Six equal arms reach backwards from the two 30 mm square steel uprights of a robot's frame, and sheet decks lie on their upper faces. Measured from the upright's back face, a deck is fixed at 40 and 150 mm with M5 on the lower four; the top two only support a welded plate. Two of the lower arms also carry a handle: its posts begin 180 mm from the upright and are held by M8 screws along the arm's axis, and its grip is 100 mm further out.

The worst load is a steward lifting the robot by that handle: 125 N upward on each of the two arms. Deck screws are reached from above only. The frame lives indoors and is coated as a whole. With six in each robot, we need 1,800 a year.

The lift governs: 125 N at 280 mm is 35 N m where the arm meets the upright. Square steel tube of 30 x 30 x 1.5 mm has a section modulus of about 1,460 mm3, so that gives 24 MPa. At the first deck hole the moment is down to 30 N m, but the hole takes metal from the upper wall, and the stress is again about 24 MPa.

Tube of the upright's own width can be welded to it all round with flush sides. At 1,800 a year it only needs sawing to 180 mm and two drilled holes.

The holes are 7 mm, through the upper wall only, for M5 blind rivet nuts, since nobody can hold a nut inside. The far end stays open, so that a threaded end for the handle's M8 screw can be welded in. All six are drilled alike, to keep one part number.

The model, in CadQuery:

```python
"""Deck arm, drawn standing on its welded end: z = 0 is the upright's back face, and the arm's upper face looks to +y.

MAST_Y (the upright's middle) and ARM_NUT_Y are places along the robot, counted backwards from the robot's own origin.
"""

import cadquery as cq

TUBE = 30
TUBE_WALL = 1.5
TUBE_R = 3
MAST_Y = -85
ARM_L = 180
ARM_NUT_Y = (-30, 80)
RIVET_NUT = {4: (6, 10), 5: (7, 12)}  # hole, length


def square_tube(length):
    bore = TUBE - 2 * TUBE_WALL
    outside = cq.Workplane("XY").rect(TUBE, TUBE).extrude(length).edges("|Z").fillet(TUBE_R)
    inside = cq.Workplane("XY").rect(bore, bore).extrude(length).edges("|Z").fillet(TUBE_R - TUBE_WALL)
    return outside.cut(inside)


ARM_NUTS = [(0, y - MAST_Y - TUBE / 2) for y in ARM_NUT_Y]

holes = (
    cq.Workplane("XZ", origin=(0, TUBE / 2, 0))
    .pushPoints(ARM_NUTS)
    .circle(RIVET_NUT[5][0] / 2)
    .extrude(2 * TUBE_WALL)
)

tube = square_tube(ARM_L).cut(holes)

result = tube
```
